This part carries the battery of a crop-spraying multicopter, above its tank; x runs right and y forward from the aircraft's centre. It lies on four flat clamps and is held by M5 screws with 15 mm washers into moulded tank inserts at x ±62, y ±101, which can stray 1 mm, while 20 mm legs stand upright at x ±101, y ±101. The pack, 88 mm wide and 2.8 kg, slides in from the rear to lie from y -147 to 71 on 3 mm rubber, with another 3 mm pad ahead of it and a 58 mm filler cap centred at y 108. Two 20 x 1.5 mm straps cross at y -90 and 20, M4 bolts hold rail posts at x ±78, y -125 and 69, and a turn button with a 24 mm foot pivots on a 6 mm pin at x -40, y -159.5. Expect 54 N down, 27 N forward and pesticide mist; 150 a year.

The pack needs a floor, a front stop and a place for its turn button, and one bent sheet gives all three. I laser it from 2 mm 5052-H32, which takes the 2 mm inside bend that 6061-T6 might crack at.

The lip's face is at y 74, ahead of the 3 mm pad, and its front at 76 leaves 3 mm to the filler cap. With 27 N acting 13 mm above the floor, an 80 mm wide lip sees about 7 MPa. Ahead of the bend the floor is cut away 100 mm wide for the filler, so two arms reach forward to the front screws.

The screw holes are 7 mm, to take up the inserts' stray. Strap slots lie at the pack's edges, so the straps pull straight down. A 24 mm tab at the rear carries the button. The side edges stop 4 mm short of the legs. Three windows and a waist save about 80 g.

CAD program (build123d, mm):

```python
"""Tray."""

from build123d import *

CUT = Mode.SUBTRACT
PLATE = 2
M4_CUT = 4.6
LEG_XY = 101
KNEE_TAB = 39
INSERTS = [(x * (LEG_XY - KNEE_TAB), y * LEG_XY) for x, y in ((1, 1), (1, -1), (-1, -1), (-1, 1))]
INSERT_CLEAR = 7
TRAY_W = 174
TRAY_REAR = -146
TRAY_FRONT = 111
TRAY_PAD = 3
BATTERY_W = 88
BATTERY_REAR = -147
BATTERY_L = 218
STRAP_W, STRAP_T, STRAPS_Y = 20, 1.5, (-90, 20)  # both pass clear of the screw heads that hang 4 above the pack, under the aircraft's centre plate
RAIL_X = 78
POSTS_Y = (-125, 69)
LIP_W = 80
LIP_H = 22
LIP_BEND = 2
LIP_Y = BATTERY_REAR + BATTERY_L + TRAY_PAD
STOP_D = 24
STOP_PIVOT = 6
STOP_AT = (-40, BATTERY_REAR - STOP_D / 2 - 0.5)
LIP_ROOT = LIP_Y - LIP_BEND - 4
POSTS = [(x, y) for x in (RAIL_X, -RAIL_X) for y in POSTS_Y]


def tray_floor():
    with BuildPart() as part:
        with BuildSketch() as plan:
            with Locations((0, (TRAY_REAR + TRAY_FRONT) / 2)):
                Rectangle(TRAY_W, TRAY_FRONT - TRAY_REAR)
            with Locations((STOP_AT[0], TRAY_REAR)):
                Rectangle(STOP_D, 2 * (TRAY_REAR - STOP_AT[1]) + STOP_D)
            with Locations((0, TRAY_FRONT)):  # room for the filler
                Rectangle(100, 2 * (TRAY_FRONT - LIP_ROOT), mode=CUT)
            with Locations((TRAY_W / 2, -16), (-TRAY_W / 2, -16)):  # waist
                Rectangle(56, 140, mode=CUT)
            fillet(plan.vertices(), 4)
            with Locations(*((0, y) for y in (-108, -42, 24))):
                RectangleRounded(48, 54, 8, mode=CUT)
            with Locations(*((s * (BATTERY_W / 2 + STRAP_T), y) for s in (1, -1) for y in STRAPS_Y)):
                SlotOverall(STRAP_W + 6, 2 * STRAP_T + 1, rotation=90, mode=CUT)
            with Locations(*INSERTS):
                Circle(INSERT_CLEAR / 2, mode=CUT)
            with Locations(*POSTS):
                Circle(M4_CUT / 2, mode=CUT)
            with Locations(STOP_AT):
                Circle((STOP_PIVOT + 0.3) / 2, mode=CUT)
        extrude(amount=PLATE)
    return part.part


with BuildPart() as part:
    add(tray_floor())
    with BuildSketch(Plane.YZ) as lip:
        Polygon((LIP_ROOT, 0), (LIP_Y + PLATE, 0), (LIP_Y + PLATE, LIP_H), (LIP_Y, LIP_H), (LIP_Y, PLATE), (LIP_ROOT, PLATE), align=None)
        for corner, radius in (((LIP_Y, PLATE), LIP_BEND), ((LIP_Y + PLATE, 0), LIP_BEND + PLATE)):
            fillet(lip.vertices().sort_by_distance(corner)[0], radius)
    extrude(amount=LIP_W / 2, both=True)

result = part.part
```
